Four brackets tie the upper housing of a microplate reader to its inner deck, one near each corner. Distances are in mm from the axis of an M4 deck screw, at the deck's upper face.
- The deck screw is already there; its 7 mm head can clamp the bracket. A key must reach it from above.
- The housing's side wall has its inner face 11.5 outside the axis at deck level, and leans inward by 1.5° as it rises.
- An M4 screw comes through the housing from outside, 18 above the deck. It is undone for service, so its thread must last.
- Someone may lift the 16.2 kg reader by its upper housing. If two of the four brackets carry it, each takes 16.2 x 9.81 / 2 = 80 N upward.
- One design has to fit all four places: 4,800 a year.

This is a small angle: a foot under the deck screw's head and an upright against the housing. It is cut and bent from 2 mm steel and zinc plated.

The bend is 88.5° rather than square, so the upright lies flat on the leaning wall and the housing screw doesn't pull the wall out of shape. The part is symmetrical about its middle, so the same piece, turned round, serves both sides.

The foot has a 4.5 mm hole. The upright has a 5.4 mm hole for a pressed-in M4 nut, which outlasts a thread cut in 2 mm sheet. The nut still leaves 7 mm beside the deck screw's axis for the key.

Lifting bends the foot between the screw head's edge and the housing's face, a lever of 11 - 3.5 = 7.5 mm. With a width of 16 mm that gives 80 x 7.5 / (16 x 2² / 6) = 56 MPa, well below the yield of this steel.

CAD program (CadQuery, mm):

```python
"""Shell bracket."""

from math import cos, radians, sin, tan
import cadquery as cq

UP = (0, 0, 1)
CLEAR = {3: 3.4, 4: 4.5, 6: 6.6}
WIDTH = 391
WALL = 4
UPPER_DRAFT = 1.5
DECK = 134
DECK_SCREWS = [(x, y) for x in (-180, 180) for y in (-150, 0, 150)]
SHELL_SCREW_Z = 152
SHELL_BRACKET_T = 2


def slope(degrees):
    return tan(radians(degrees))


def drill(body, points, way, d, depth):
    """Holes into a face that looks toward way."""
    for point in points:
        plane = cq.Plane(origin=point, xDir=(0, 1, 0), normal=-cq.Vector(*way))
        body = body.cut(cq.Workplane(plane).circle(d / 2).extrude(depth))
    return body


def make_shell_bracket():
    """The origin is the deck screw; the upright leans with the shell."""
    t, height = SHELL_BRACKET_T, SHELL_SCREW_Z - DECK
    lean = radians(UPPER_DRAFT)
    x = lambda z: WIDTH / 2 - WALL - t / 2 - DECK_SCREWS[-1][0] - z * slope(UPPER_DRAFT)

    # half the sheet's thickness, square to the upright and along x
    dx, dz = t / 2 * cos(lean), t / 2 * sin(lean)
    half = t / 2 / cos(lean)
    outer, inner = x(0) + half, x(t) - half
    top = height + 7

    bracket = (
        cq.Workplane("XZ")
        .polyline([
            (-7, 0),
            (outer, 0),
            (x(top) + dx, top + dz),
            (x(top) - dx, top - dz),
            (inner, t),
            (-7, t),
        ])
        .close()
        .extrude(8, both=True)
        .edges(cq.selectors.NearestToPointSelector((outer, 0, 0)))
        .fillet(2 * t)
        .edges(cq.selectors.NearestToPointSelector((inner, 0, t)))
        .fillet(t)
    )
    bracket = drill(bracket, [(0, 0, t)], UP, CLEAR[4], t)
    screw = (x(height) + t, 0, height - (WALL - t / 2) * slope(UPPER_DRAFT))
    return drill(bracket, [screw], (1, 0, slope(UPPER_DRAFT)), 5.4, 2 * t)


result = make_shell_bracket()
```
